On a two-blade folding propeller, each blade pivots on an M4 screw, and this piece ties the screws' upper ends together so that they don't lean outward. The screws stand 48 mm apart. Each passes through a bush 10 mm across and 8 mm long, on whose top this piece rests, above an 18 mm spring washer and a 22 mm friction washer. It carries up to 1.2 kN outward at each screw, rising and falling with every flight. Midway between the screws, four M3 cap heads, 5.5 mm across, lie 5 mm below it, at ±5.5 mm along and ±10 mm across. A key must reach them with this piece in place. Rain and spray; 4,000 a year.

This is a flat tension link, so it is laser-cut from 2.5 mm 6061-T6 sheet, tumbled to take off the sharp edges, and anodised.

Key access sets the waist. The cap heads begin 7.25 mm from the centre line, so a waist 13 mm wide passes them with 0.75 mm to spare on each side. Its section is 32.5 mm², and 1.2 kN stresses it to 37 MPa.

The ends are 22 mm discs, as large as the friction washer, so they cover the spring washer fully. Beside the 4.2 mm hole, 44.5 mm² remains, at a mean of 27 MPa. But the screw pulls on one side of the hole, which raises the stress at the hole's edge to between five and six times that mean, about 150 MPa. The hole is therefore the weakest place, not the waist, and it is still below the alloy's yield of about 240 MPa. As the load returns with each flight, the edge must also stand fatigue: it swings between 0 and 150 MPa, which is 75 MPa either way about a mean of 75. For 500 million swings the alloy bears about 97 × (1 − 75/310) = 74 MPa at that mean. The cut and anodised edge bears less, but a strap sees only some thousands of flights, for which the alloy bears far more. Fillets of 6 mm lead from disc to waist, which keeps a notch out of a part whose load comes and goes with each flight.

The model, in build123d:

```python
"""Hub strap."""

from build123d import *

BLADE_PIVOT = 24
HUB_W = 22
STRAP_T, STRAP_W, STRAP_HOLE = 2.5, 13, 4.2

with BuildPart() as strap:
    with BuildSketch() as flat:
        Rectangle(2 * BLADE_PIVOT, STRAP_W)
        with PolarLocations(BLADE_PIVOT, 2):
            Circle(HUB_W / 2)
        fillet(flat.vertices().filter_by(lambda v: abs(v.X) < BLADE_PIVOT), 6)
        with PolarLocations(BLADE_PIVOT, 2):
            Circle(STRAP_HOLE / 2, mode=Mode.SUBTRACT)
    extrude(amount=STRAP_T)

result = strap.part
```
